- Closes the root of a drone's removable left wing, stops it against the boom's saddle and keeps it from twisting.
- Datum: x outboard from the centre line, y aft of the nose, z up from the ground.
- Saddle face at x 369. The foam wing starts at x 372.1, with a section from y 305 to 579, 37 mm thick.
- Wing spar: 17.9 mm, at y 410, z 145.
- Rear tube in the saddle: 10 mm bore, at y 500, z 140, open toward the wing. It ends 2.5 mm inside the saddle's face.
- Stud on the saddle: 6 mm across and 20 mm long, at y 392.5, z 160.3. It enters a pocket, from y 386 to 397, that is open at the wing's top. The wing catch's 4 mm bolt comes into the pocket from the front, at x 382, z 162, and holds the stud; its tip reaches y 390.9.
- Connector: 10 x 5 mm, at y 475, z 138. Aileron dowel: 2 mm, at y 538, z 137.6.
- Twist about the spar: up to 1 N m.
- Used outdoors and rigged daily; 2,000 a year.

Foam can't take daily contact with the saddle, so a hard 3 mm plate in the wing's own section covers it. PA6-GF30, moulded flat, gives the plate and its projections in one piece.

The twist goes into the rear tube, 90 mm behind the spar: 1 N m / 0.09 m = 11 N. The pin for it is 16 mm long, 9.85 mm high and only 3 mm thick. It fits the bore closely up and down, but can shift about 0.3 mm each way fore and aft, so spar and pin don't fight over their spacing. Its end is tapered to find the bore.

Two tabs, 20 and 14 mm long, are bonded into the foam's top, and a small ledge roofs the rear half of the stud's pocket; the front half stays open for the catch's bolt. The stud's hole has 0.3 mm of play, because the spar locates the wing. Two large windows lighten the plate.

The model, in CadQuery:

```python
"""Root rib left."""

import math
import cadquery as cq

DRAFT = 1
GLUE = 0.1  # bond line
CHORD_Z, INCIDENCE = 157.8, 0.0456
LEAD, TRAIL = (240, 0.175), (573, 0.016)
CREST, BELLY = (30.5, -0.0132), (14.6, -0.0087)
EDGE = 3  # blunt trailing edge of moulded foam
MAIN_SPAR, MAIN_SPAR_D = (410, 145), 20  # (y, z)
REAR_SPAR, REAR_SPAR_D = (500, 140), 12
PIN_LENGTH, PIN_T = 16, 3  # flat pin of the root rib: it takes the twist, and floats fore and aft in the rear spar
RIB_T = 3
RIB_TABS = [(465, 485, 20), (526, 530, 14)]  # tabs of the root rib that lie in the wing's top: front, back, length
STUD = (392.5, 160.3)  # (y, z) of the stud that the wing catch holds
WING_CATCH_X = 382
WING_PLUG = (475, 138)
BOOM_X = 354
SADDLE_HALF = 15
AILERON_HINGE = (538, 137.6)
HINGE_PIN_D = 2


def along(size, x):
    return size[0] + size[1] * x


def across(x):
    """A workplane in (y, z), height along x."""
    return cq.Workplane("YZ", origin=(x, 0, 0))


def chord_z(y):
    return CHORD_Z - INCIDENCE * y


def wing_foil(x):
    """The wing's aerofoil across x about the chord line."""
    lead, trail, crest, belly = (along(size, x) for size in (LEAD, TRAIL, CREST, BELLY))
    points = []
    for k in range(-10, 11):
        s = 1 - math.cos(k * math.pi / 20)
        y = lead + s * (trail - lead)
        power, size, way = (1, crest, 1) if k < 0 else (2, belly, -1)
        peak = 1 / (1 + 2 * power)
        rise = size * math.sqrt(s / peak) * ((1 - s) / (1 - peak)) ** power + EDGE / 2 * s
        points.append((y, chord_z(y) + way * rise))
    return across(x).spline(points, parameters=list(range(21))).close()


RIB_X = BOOM_X + SADDLE_HALF  # the root rib seats on the saddle
WING_ROOT = RIB_X + RIB_T + GLUE

OUTER_SPAR_D = MAIN_SPAR_D - 2.1
PIN_D = REAR_SPAR_D - 2.15


def rib_tabs():
    """The root rib's tabs, half sunk in the wing's top."""
    section = cq.Face.makeFromWires(wing_foil(WING_ROOT).val())

    def top(y):
        upright = cq.Edge.makeLine(cq.Vector(WING_ROOT, y, 100), cq.Vector(WING_ROOT, y, 200))
        return max(v.Z for v in upright.intersect(section).Vertices())

    tabs = []
    for y0, y1, length in RIB_TABS:
        z0, z1 = top(y0), top(y1)
        corners = [(y0, z0 - 1.3), (y1, z1 - 1.3), (y1, z1 + 0.7), (y0, z0 + 0.7)]
        tabs.append(across(RIB_X).polyline(corners).close().extrude(RIB_T + length, taper=0.55))
    return tabs


def flat_pin():
    """The round pin with flat sides that enters the rear spar."""
    root = (RIB_X, *REAR_SPAR)
    r = PIN_D / 2
    pin = (
        cq.Workplane("XY", origin=root)
        .polyline([(0, 0), (0, r), (2 - PIN_LENGTH, r - 0.14), (-PIN_LENGTH, r - 2), (-PIN_LENGTH, 0)])
        .close()
        .revolve(360, (0, 0, 0), (1, 0, 0))
    )
    flat = (
        cq.Workplane(cq.Plane(origin=root, xDir=(0, 1, 0), normal=(-1, 0, 0)))
        .rect(PIN_T, 20)
        .extrude(PIN_LENGTH, taper=DRAFT)
    )
    return pin.intersect(flat)


def make_root_rib_left():
    x0, x1 = RIB_X, RIB_X + RIB_T
    rib = wing_foil(x1).extrude(-RIB_T)

    # roofs the rear half of the stud's pocket, behind the catch's bolt
    roof = (
        across(x1)
        .moveTo(STUD[0] - 1.3, STUD[1] + 3.3)
        .rect(5.6, 1.6, centered=False)
        .extrude(WING_CATCH_X + 8.3 - x1, taper=0.6)
    )
    rib = rib.union(roof)
    for tab in rib_tabs():
        rib = rib.union(tab)
    rib = rib.union(flat_pin())

    for spot, d in ((MAIN_SPAR, OUTER_SPAR_D + GLUE), (STUD, 6.3), (AILERON_HINGE, HINGE_PIN_D + GLUE)):
        rib = rib.cut(across(x0 - 1).moveTo(*spot).circle(d / 2).extrude(RIB_T + 1))
    rib = rib.cut(across(x0 - 1).moveTo(*WING_PLUG).rect(10.1, 5.1).extrude(RIB_T + 2))
    for y0, y1, z0, z1 in ((330, 380, 138, 154), (430, 460, 136, 154)):
        window = (
            across(x0 - 1)
            .moveTo(y0, z0)
            .rect(y1 - y0, z1 - z0, centered=False)
            .extrude(RIB_T + 2)
            .edges("|X")
            .fillet(6)
        )
        rib = rib.cut(window)
    return rib


result = make_root_rib_left()
```
